- Joins the two largest sprockets of a bicycle cassette, in the last joint to be closed.
- Heights are from the rear sprocket's back face. Rear sprocket: 0 to 1.7 mm, hole 2.68 mm, opening at the back to 3.1 mm in a 25° taper 0.9 mm deep. Front sprocket: 3.9 to 5.6 mm, hole 2.48 mm.
- Both holes have a 90° lead-in, 0.1 mm wide, facing the gap.
- It enters the front sprocket from behind; the rear one then drops over it. Both sprockets are hard and stiff, and their hole patterns differ by up to 0.12 mm across the pin circle.
- Once closed, the joint must have no play and must hold the gap.
- Only the back is open to a tool; an anvil can support the front end.
- In the gap, chain plates pass 1.98 mm from the axis.
- Side load: an estimated 570 to 760 N. Water, mud, salt.
- 3.6 million a year.

The two ends need different fits. The front is knurled up to 2.54 mm and presses into its 2.48 mm hole. The tail is 2.5 mm, which leaves 0.18 mm of room to take up the pattern error.

A punch then dimples the tail, 1.9 mm wide and 1.1 mm deep. The displaced metal fills the taper, 3.1 mm across at the back, so the play goes and the sprocket cannot come off.

That calls for a ductile wire: half-hard 304 stainless, cold headed, which also resists salt. The price is strength. The taper holds the tail 3 mm from the front sprocket. Half of that, and 0.2 mm inside the sheet, make a lever of 1.7 mm, so bending in the 2.46 mm neck is 665 to 885 MPa. The wire yields at about 760, so the skin of the worst pin may yield; this needs a test.

The collar is 2.2 mm long to hold the gap, and 3.4 mm across to clear the chain plates by 0.28 mm.

The part in CadQuery (millimetres):

```python
"""End pin. Knurled and flat-ended in the front sprocket. Its tail is as set: a punch has dimpled it and spread it into the rear sprocket's taper.

Z = 0 is the middle of the pin, 2.8 mm in front of the rear sprocket's back face; +Z points to the front sprocket.
"""

import cadquery as cq
from math import radians, tan

SHEET = 1.7
SPACING = 3.9  # 11-speed standard
GAP = SPACING - SHEET
ROOT_R = 0.1  # under a collar
PIN_D = 2.54  # over the crests of the straight knurl that is rolled up from a 2.46 mm shank; the knurl is drawn plain
PIN_LENGTH = SPACING + SHEET
PIN_BEVEL = 0.2
PIN_COLLAR_D = 3.4
DIMPLE_FLOOR_D = 1
TAIL_D, END_HOLE_D = 2.5, 2.7  # the hole is bare here; zinc plating brings it to 2.68
# coined from the back, through half the sheet: the tail is spread into it and keeps no play
TAPER_WIDTH, TAPER_ANGLE = 0.2, 25  # a cone so wide all round, with this angle at its point
END_DIMPLE_D, END_DIMPLE_DEPTH = 1.9, 1.1  # its metal fills the taper

end = PIN_LENGTH / 2
taper_r = END_HOLE_D / 2 + TAPER_WIDTH
taper_height = (taper_r - TAIL_D / 2) / tan(radians(TAPER_ANGLE / 2))

pin = (
    cq.Workplane("XZ")
    .polyline([
        # dimple
        (0, -end + END_DIMPLE_DEPTH),
        (DIMPLE_FLOOR_D / 2, -end + END_DIMPLE_DEPTH),
        (END_DIMPLE_D / 2, -end),
        # tail, spread into the taper
        (taper_r, -end),
        (TAIL_D / 2, -end + taper_height),
        (TAIL_D / 2, -GAP / 2),
        # collar
        (PIN_COLLAR_D / 2, -GAP / 2),
        (PIN_COLLAR_D / 2, GAP / 2),
        # bevelled front
        (PIN_D / 2, GAP / 2),
        (PIN_D / 2, end - PIN_BEVEL),
        (PIN_D / 2 - PIN_BEVEL, end),
        (0, end),
    ])
    .close()
    .revolve(360, (0, 0, 0), (0, 1, 0))
)

# the roots of the collar
result = (
    pin.edges("%CIRCLE")
    .filter(lambda e: e.radius() < PIN_COLLAR_D / 2 - 0.01 and abs(e.Center().z) < GAP / 2 + 0.01)
    .fillet(ROOT_R)
)
```
